- Closes the top of a chain-drive cover on an outdoor machine and carries a camera.
- Datum: the column's axis, with x toward the rear.
- Wall below: 2 mm sheet, 226 mm wide inside, with half-round ends centred on x = 0 and x = -210.
- Camera: 2.1 kg, with two M6 threads in its foot at (-236, -20) and (-186, 20). Its 5 mm lead goes down into the cover at x = -72.
- A support with an M6 thread stands under the lid at (-90, 94). Frame and cover are welded, so the thread may be 2 mm off in any direction. A 19 mm sealing washer goes under the screw.
- Rain, sun, -25 to 50 °C.
- Yearly need: 40.

Rain and a misplaced thread are the two problems here. A flat plate of 3 mm S235, laser-cut and welded to the wall, answers both without any bending. Bare S235 rusts in the rain, so the cover is painted after welding.

The outline follows the wall's outside: 230 mm wide and 440 mm long with half-round ends.

The support's hole is 11 mm for an M6 screw, which gives 2.5 mm of play all round, more than the 2 mm of welding error. At the full 2.5 mm shift the 19 mm washer still overlaps the hole's edge by 1.5 mm, so the joint stays tight.

The two camera holes are 6.6 mm, and the screws come up from below into the camera's foot. The lead's hole is 12 mm, so that a standard grommet can seal it and keep the cut edge off the lead.

The part in build123d (millimetres):

```python
"""Cover lid. Its origin is on the column's axis."""

from build123d import *

POST_X = -210
HEAD_R = 110
LID_T = 3
SKIRT_T = 2
SKIRT_GAP = 3
COVER_POST = (-90, 94)
COVER_POST_HOLE = 11
LEAD_HOLE = 12
CAM_L = 286
CAM_FOOT_X = 155
CAM_SCREWS = ((-25, -20), (25, 20))
TOP_CAM_X = -366
CUT = Mode.SUBTRACT
SKIRT_R = HEAD_R + SKIRT_GAP
TOP_LEAD_X = TOP_CAM_X + CAM_L + 8

with BuildPart() as part:
    with BuildSketch():
        with Locations((POST_X / 2, 0)):
            SlotCenterToCenter(-POST_X, 2 * (SKIRT_R + SKIRT_T))
        with Locations([(TOP_CAM_X + CAM_FOOT_X + x, y) for x, y in CAM_SCREWS]):
            Circle(3.3, mode=CUT)
        with Locations((TOP_LEAD_X, 0)):
            Circle(LEAD_HOLE / 2, mode=CUT)
        with Locations(COVER_POST):
            Circle(COVER_POST_HOLE / 2, mode=CUT)
    extrude(amount=LID_T)

result = part.part
```
